Please add a diagonal to the corner of a hose mast that rides on a robot's forearm. The corner shakes with every move, and its mitred weld should not take that alone.

Post and jib are both 40 mm square steel tubes, at right angles in one plane. Take the inner corner as datum, where the post's front face meets the jib's underside. The jib carries a plate at its end; keep at least 15 mm away from it, which leaves the first 120 mm of the underside free. The hose pulls with up to 150 N in any direction, 210 mm from the corner joint's centre. The mast is welded and stands outdoors. 200 a year.

At worst the hose turns the corner with 150 N × 0.21 m = 32 N m. A diagonal at 45° whose centreline lands 95 mm from the inner corner on both tubes has a lever of 95 mm about the joint's centre. It then carries about 340 N. Over the 184 mm² of a 25 × 2 tube that is 2 MPa, so it will hardly stretch, and the mitred weld is relieved. A pull from the side doesn't stretch the diagonal but bends it. It shares that load with the mitred weld, and even the whole 32 N m on its section modulus of about 1,200 mm³ would be only 27 MPa.

At 95 mm, the brace's outer edge ends about 113 mm along the jib, inside the free 120. The 25 mm width leaves 7.5 mm on each side of the 40 mm tubes for a fillet weld.

Both ends are mitred at 45°, which makes the piece symmetrical: it can't be fitted the wrong way round. It measures 134 mm on its centreline. It is sawn from stock S235 tube and coated with the finished mast.

The model, in CadQuery:

```python
"""Mast brace, lying along x with the middle of its centreline at the origin. Its shorter side, at +z, faces the mast's inner corner."""

import math
import cadquery as cq

BRACE = (25, 2, 95)


def square_tube(side, wall, length):
    bore = side - 2 * wall
    inner = cq.Workplane("XY").box(length, bore, bore).edges("|X").fillet(1)
    return cq.Workplane("XY").box(length, side, side).edges("|X").fillet(wall + 1).cut(inner)


side, wall, leg = BRACE
middle = leg / math.sqrt(2)

# Side view between the two 45 degree end cuts
mitre = (
    cq.Workplane("XZ")
    .polyline([
        (-middle - side, -side),
        (middle + side, -side),
        (middle - side, side),
        (-middle + side, side),
    ])
    .close()
    .extrude(side, both=True)
)

brace = square_tube(side, wall, 2 * leg).intersect(mitre)

result = brace
```
